Wanted: a lid for the encoder's room at the back of a servo motor, 3,000 a year. It is removed for service and must keep out dust and splashes.

Take x across and y up from the shaft's axis. The aluminium body it closes has a flat rear face. Half its outline runs through (34, 56.5), (34, 40.5), (45.5, 23.3), (53.2, 23.3), (53.6, 14.5), (53.6, -14.5), (52.8, -33), (41, -33), (23.3, -46) and (23.3, -54.5); the other half mirrors it. A rubber gasket 2 mm thick lies in a rebate 1.5 mm deep, inside a lip about 1.4 mm wide at the sides.

M3 threads lie at (±29, 45), (±45, 19.3), (±45.5, -29) and (0, -50). A socket plate stands on the body's top, from y 56.5 upwards, and ends 0.5 mm short of its rear face. The lid must be earthed through the body. Nothing else loads it but the gasket.

The gasket pushes the lid up between its screws, and the longest span is 58 mm, along the top. Stiffness therefore settles the material: steel is about three times as stiff as aluminium of the same thickness. I use 1.5 mm DC01 sheet.

It stays flat, so laser cutting gives the whole shape with no forming tool. The outline follows the body 0.3 mm inside its edge, so small errors in the casting don't leave the lid overhanging. Its top edge stops at y 55, 1.5 mm below the socket plate.

Seven 3.4 mm holes clear the M3 screws. When these are tight the lid seats on the lip, and the gasket is squeezed from 2 to 1.5 mm, a quarter of its thickness. The lip lies outside the gasket, where splashes reach it, and bare DC01 would rust there and spoil the earth contact. The cut lid is therefore zinc-plated all over, 8 µm thick, and then powder coated on the outside only. The inner face stays free of paint, so that the lip earths it through the zinc.

The part in FreeCAD (millimetres):

```python
"""Rear cover."""

import math
import FreeCAD as App
import Part
from FreeCAD import Vector

FRAME = 113
HALF = FRAME / 2
CLEARANCE = {3: 3.4, 4: 4.5, 5: 5.5}
CREASE = 14.5
BODY_END = [(34, HALF + 0.3, 0), (34, 40.5, 2), (45.5, 23.3, 1.5), (53.2, 23.3, 3), (53.6, CREASE, 0),
            (53.6, -CREASE, 0), (52.8, -33, 3), (41, -33, 2), (23.3, -46, 1.5), (23.3, -54.5, 3)]
COVER_T, COVER_INSET, COVER_TOP = 1.5, 0.3, 55
COVER = [(x - COVER_INSET, min(y - math.copysign(COVER_INSET, y), COVER_TOP), r if y < COVER_TOP else 2) for x, y, r in BODY_END]
COVER_SCREWS = [(-29, 45), (-45, 19.3), (-45.5, -29), (0, -50), (45.5, -29), (45, 19.3), (29, 45)]


def both_sides(half):
    return half + [(-x, y, r) for x, y, r in reversed(half)]


def outline(corners):
    """A polygon through corners (x, y, radius)."""
    points = [Vector(x, y, 0) for x, y, r in corners]
    arcs = []
    ends = []
    for i, p in enumerate(points):
        r = corners[i][2]
        if r == 0:
            arcs.append(None)
            ends.append((p, p))
            continue
        u = (points[i - 1] - p).normalize()
        v = (points[(i + 1) % len(points)] - p).normalize()
        half_angle = u.getAngle(v) / 2
        setback = r / math.tan(half_angle)
        start, end = p + u * setback, p + v * setback
        middle = p + (u + v).normalize() * (r / math.sin(half_angle) - r)
        arcs.append(Part.Arc(start, middle, end).toShape())
        ends.append((start, end))

    edges = []
    for i, arc in enumerate(arcs):
        edges.append(Part.LineSegment(ends[i - 1][1], ends[i][0]).toShape())
        if arc:
            edges.append(arc)
    return Part.Face(Part.Wire(edges))


cover = outline(both_sides(COVER)).extrude(Vector(0, 0, COVER_T))
holes = [Part.makeCylinder(CLEARANCE[3] / 2, COVER_T + 2, Vector(x, y, -1)) for x, y in COVER_SCREWS]
cover = cover.cut(Part.makeCompound(holes))

result = cover
Part.show(result)
```
